One small gear is to serve three places in the drive of a battery toy car: the motor's shaft, an upright shaft and the turret's shaft.

- All three shafts are 2 mm steel, and the gear must turn with them.
- Module 0.5, pressure angle 20°, 10 teeth.
- It drives a 40-tooth spur gear, 3 mm wide, at 12.5 mm between centres.
- It also drives crown gears of 30 and 22 teeth, whose teeth are 1.4 mm wide.
- Highest torque: 13 N mm, on the turret's shaft with the motor stalled.
- Room along the tightest shaft: 4.3 mm.
- Greased once for life.
- 300,000 a year, three to a toy.

Ten teeth at 20° would be undercut and weak at the root, so the profile is shifted outward by 0.3 of the module. That narrows the tips. I therefore shorten the teeth to 0.85 of the module, which leaves a tip 0.31 mm wide; at full height it would be 0.19 mm.

The gear is 4 mm wide. It covers the 3 mm spur gear with 1 mm to spare for errors along the shaft, and fits the 4.3 mm of room.

Acetal runs well with little grease and moulds to fine teeth. At 13 / 2.5 = 5.2 N on a crown's 1.4 mm, with a form factor of 0.25, the root sees 5.2 / (1.4 x 0.5 x 0.25) = 30 MPa, under half its yield. That leaves out the notch: at sharp corners (radius 0) the stress would peak with no sure limit. I therefore round the corners at the root to a radius of 0.15 mm, which fits in the 0.49 mm between the teeth there and clears the tips of the mating teeth; the peak is then about 1.4 x 30 = 42 MPa, over half the yield but still below it.

The 1.96 mm bore is a press fit on the shaft, with a lead-in at both ends, so the gear goes on either way round. About 1 mm of wall remains under the teeth.

The part in CadQuery (millimetres):

```python
"""Pinion."""

import math
import cadquery as cq

GEAR_BORE = 1.96
MODULE, SHIFT = 0.5, 0.3
PINION = 10
PINION_W = 4
TOOTH_ROOT = 0.15  # fillets at the foot of the teeth, where sharp corners would be notches

PRESSURE = math.radians(20)

PITCH = MODULE * PINION / 2
BASE = PITCH * math.cos(PRESSURE)
ROOT = PITCH - MODULE * (1.25 - SHIFT)
TIP = PITCH + MODULE * (0.85 + SHIFT)


def polar(radius, angle):
    return radius * math.cos(angle), radius * math.sin(angle)


def half_tooth(radius):
    """Half the angle that an involute tooth takes up at a radius, in radians."""
    involute = lambda a: math.tan(a) - a
    at = math.acos(min(BASE / radius, 1))
    return MODULE * (math.pi / 2 + 2 * SHIFT * math.tan(PRESSURE)) / (2 * PITCH) + involute(PRESSURE) - involute(at)


def teeth():
    """The pinion's outline, with a tooth on +x."""
    at = lambda k, r, way: polar(r, 2 * math.pi * k / PINION + way * half_tooth(r))
    middle = (BASE + TIP) / 2
    outline = cq.Workplane("XY").moveTo(*at(0, ROOT, -1))
    for k in range(PINION):
        outline = (
            outline.lineTo(*at(k, BASE, -1))
            .threePointArc(at(k, middle, -1), at(k, TIP, -1))
            .lineTo(*at(k, TIP, 1))
            .threePointArc(at(k, middle, 1), at(k, BASE, 1))
            .lineTo(*at(k, ROOT, 1))
        )
        if k < PINION - 1:
            outline = outline.lineTo(*at(k + 1, ROOT, -1))
    return outline.close()


def bore(d, mouth, end, lead):
    """A hole with a lead-in at its mouth."""
    way = 1 if end > mouth else -1
    return (
        cq.Workplane("XZ")
        .polyline([
            (0, mouth - way * 0.1),
            (d / 2 + lead + 0.1, mouth - way * 0.1),
            (d / 2, mouth + way * lead),
            (d / 2, end),
            (0, end),
        ])
        .close()
        .revolve(360, (0, 0), (0, 1))
    )


pinion = (
    teeth()
    .extrude(PINION_W)
    .edges("|Z")
    .filter(lambda edge: math.hypot(edge.Center().x, edge.Center().y) < (ROOT + BASE) / 2)  # the innermost, two to a tooth
    .fillet(TOOTH_ROOT)
)
for mouth in (0, PINION_W):
    pinion = pinion.cut(bore(GEAR_BORE, mouth, PINION_W / 2, 0.15))

result = pinion
```
